A small lead screw in a prosthetic finger drive needs a bearing at its gear end. It must guide the shaft and take the thrust when someone pushes on the back of the digit.

Datum is the inner face of the steel lid, z = 0, with z toward the gear. The lid is 2.5 mm thick with a reamed 3.2 mm hole. The screw's pilot, 1.96 mm across, ends 0.2 mm short of the lid's outer face. The gear's flat face sits at z = 0.5 and is solid out to 9 mm diameter. Leave the screw about 0.1 mm of end play.

Thrust is 420 N at worst, with the screw standing still. Running, it turns at up to 560 rpm with about 20 N sideways from the teeth. It is greased once, at assembly. Five go into each hand, so 2,000 a year.

The thrust decides the flange. At 5 mm diameter round a 2.02 mm bore it offers 16.4 mm², so 420 N give 26 MPa, which bronze bears at standstill. The flange is 0.4 mm thick, which leaves 0.1 mm to the gear at z = 0.5.

The shank is 3.22 mm across, a light press in the 3.2 mm hole, and fills the lid's 2.5 mm. Its end tapers to 2.9 mm to start it straight. Thrust pushes the flange onto the lid, so the press fit only has to stop the bush from turning or dropping out.

Before pressing, the bore is 0.06 mm wider than the pilot. The shank's 0.02 mm of interference closes it by about as much, so some 0.04 mm of play is left in the lid, and the pilot still turns freely. With 20 N on 2.5 mm of length, the side pressure is about 4 MPa.

Phosphor bronze runs well on a steel shaft with little grease. The part is turned, drilled, reamed and parted from bar.

The part in build123d (millimetres):

```python
"""Thrust bush."""

import math
from collections import namedtuple
from build123d import *

GEAR_Z = (-54, -52)
LID_Z = -54.5
PILOT_D, END_PLAY, THRUST_D, THRUST_FLANGE = 2, 0.1, 3.2, 5
LID_T = 2.5
PIN_FIT = 0.02


def aim(origin, way):
    return Plane(origin, z_dir=way).location


def outline(corners):
    """A face round (u, v, radius) circles, taken anticlockwise; radius 0 is a sharp corner, a negative one a hollow."""
    rings = [(Vector(c[0], c[1]), c[2] if len(c) > 2 else 0) for c in corners]
    lines = []
    for (a, ra), (b, rb) in zip(rings, rings[1:] + rings[:1]):
        out = (b - a).normalized().rotate(Axis.Z, -math.degrees(math.acos((ra - rb) / (b - a).length)))
        lines.append((a + out * ra, b + out * rb))
    edges = []
    for (a, b), (c, _) in zip(lines, lines[1:] + lines[:1]):
        edges.append(Edge.make_line(a, b))
        if (c - b).length > 1e-6:
            edges.append(Edge.make_tangent_arc(b, b - a, c))
    return Face(Wire(edges))


def turned(profile):
    """A solid of (radius, z) corners about Z."""
    return Solid.revolve(Plane.XZ * outline(profile), 360, Axis.Z)


class Hole(namedtuple("Hole", "at along d depth kind drilled sink pitch", defaults=("drill", 0, 0, 0))):
    """A hole from its mouth. kind: drill, ream or tap; drilled: depth of a blind hole's drill; sink: diameter of its chamfer."""

    @property
    def lead(self):
        return self.pitch or {1.6: 0.35, 2: 0.4, 3: 0.5, 4: 0.7}[self.d]

    @property
    def drill(self):
        return round(20 * ({"drill": self.d, "ream": self.d - (0.1 if self.d < 4 else 0.2)}.get(self.kind) or self.d - self.lead)) / 20

    def room(self):
        r, core = self.d / 2, self.drill / 2
        mouth = [(self.sink / 2, -1), (self.sink / 2, 0), (r, self.sink / 2 - r)] if self.sink else [(r, 0)]
        end = [(core, self.depth), (core, self.drilled), (0, self.drilled + 0.39 * core)] if self.drilled else [(0, self.depth)]
        return aim(self.at, self.along) * turned([(0, mouth[0][1]), *dict.fromkeys([*mouth, (r, self.depth), *end])])

    def thread(self):
        return {"male": False, "d": self.d, "pitch": self.lead, "from": self.at, "to": tuple(Vector(self.at) + Vector(self.along) * self.depth)}


Z = (0, 0, 1)


def solid_of(profile):
    return turned([(0, profile[0][1]), *profile, (0, profile[-1][1])])


THRUST_PROFILE = [(THRUST_D / 2 - 0.15, -LID_T), ((THRUST_D + PIN_FIT) / 2, 0.3 - LID_T), ((THRUST_D + PIN_FIT) / 2, 0), (THRUST_FLANGE / 2, 0), (THRUST_FLANGE / 2, GEAR_Z[0] - END_PLAY - LID_Z)]

with BuildPart() as bush:
    add(solid_of(THRUST_PROFILE))
    add(Hole((0, 0, -LID_T), Z, PILOT_D + PIN_FIT, 2 * LID_T).room(), mode=Mode.SUBTRACT)

result = bush.part
```
